On a tracked robot the raised rear wheel keeps the track tight. It is carried by a short link that a spring pulls outward.

- From pivot axis to wheel axis: 25 mm
- Pivot end: bush with an 8.95 mm spigot, an 11 mm shoulder and a rolled rim; grip 2 mm
- Wheel end: a 6 mm axle on one face and a 6 mm spacer on the other, both drawn up by one M4 screw, which runs through the spacer and the link into the axle. The spring hooks on the spacer
- Worst load, with the motor stalled: 70 N at the wheel, 25 mm to one side of the link and at about 45° to its length
- Swing 14° in all
- The wheel must stay in line with the track under that load
- Dry, dusty use; 2,000 a year

The offset load decides the material. About 50 N of the 70 N acts along the link and bends it sideways with 50 × 25 = 1,250 N mm. In a section of 12 × 2 mm that is 1,250 / 8 = 156 MPa, and the other component twists it by a further 87 MPa of shear. Together they come to about 217 MPa, against 355 MPa for S355.

A strong aluminium would hold too, but it would bend three times as far and let the wheel lean out of line. The bush's grip rules out a thicker aluminium link.

The shape is a plain link: radius 8 mm round a 9 mm bore, tapering to 6 mm round a 4.3 mm hole. At 2,000 a year it is cut by laser from sheet, without a tool, and zinc plated against rust. The laser holds only about ±0.1 mm, and the bush's spigot has 0.05 mm to spare in its bore, so this bore is cut to 8.8 mm and reamed to 9 mm before plating.

The model, in CadQuery:

```python
"""Recoil arm."""

import math
import cadquery as cq


def polar(centre, radius, angle):
    return centre[0] + radius * math.cos(math.radians(angle)), centre[1] + radius * math.sin(math.radians(angle))


SHEET = 2
M4_CLEAR = 4.3
ARM_L = 25
ARM_RADII = (8, 6)  # at pivot and axle
ARM_BORE = 9


def arm_sketch():
    """An arm about its pivot, the wheel's end along x."""
    hub_r, end_r = ARM_RADII
    end, lean = (ARM_L, 0), math.degrees(math.acos((hub_r - end_r) / ARM_L))
    return (
        cq.Workplane("XY")
        .moveTo(*polar((0, 0), hub_r, -lean))
        .lineTo(*polar(end, end_r, -lean))
        .threePointArc((ARM_L + end_r, 0), polar(end, end_r, lean))
        .lineTo(*polar((0, 0), hub_r, lean))
        .threePointArc((-hub_r, 0), polar((0, 0), hub_r, -lean))
        .close()
        .moveTo(0, 0)
        .circle(ARM_BORE / 2)
        .moveTo(ARM_L, 0)
        .circle(M4_CLEAR / 2)
    )


outline = arm_sketch()
arm = outline.extrude(SHEET)

result = arm
```
